A hardened steel brake wheel, 1.5 mm thick with a 25.9 mm bore, has to slip round a steel hub of 24 mm diameter when a robot joint stops at speed, and this part carries it there. Two friction linings, which start at 24.2 mm diameter, are pressed against the wheel from both sides, and that pressure must reach the wheel alone, also when the linings have worn a little. The brake bolt pushes the wheel sideways with 69 N while it slips from up to 3,000 rpm for a moment; no grease is allowed near the linings, and 4,000 are needed a year.

Steel on steel without grease would gall, so the wheel gets a ring of phosphor bronze to run on. The load is light: 69 N over 25.7 × 1.3 mm is about 2 MPa, and it lasts only as long as a stop.

The length matters most. The linings also cover this ring's ends, so a bush as long as the wheel is thick would take part of their pressure and upset the slip torque. At 1.3 mm it is 0.2 mm shorter than the wheel, and the linings can wear by that much in total before it touches both.

The bore is 24.05 mm, an easy slide over the hub. The outside is 25.7 mm, which leaves the wheel 0.2 mm of play and the bush a wall of 0.8 mm. It is turned from bar, with both edges of one end broken by 0.1 mm.

The model, in OpenSCAD:

```openscad
// Clutch bush. The wheel turns on it when it slips.

$fn = 192;

BRAKE_DISC = 1.5;
CLUTCH_SEAT = 24;
CLUTCH_BUSH = 25.7;

inner = (CLUTCH_SEAT + 0.05) / 2;
outer = CLUTCH_BUSH / 2;
height = BRAKE_DISC - 0.2;
chamfer = 0.1;

rotate_extrude()
    polygon([
        [inner, 0],
        [outer, 0],
        [outer, height - chamfer],
        [outer - chamfer, height],
        [inner + chamfer, height],
        [inner, height - chamfer]
    ]);
```
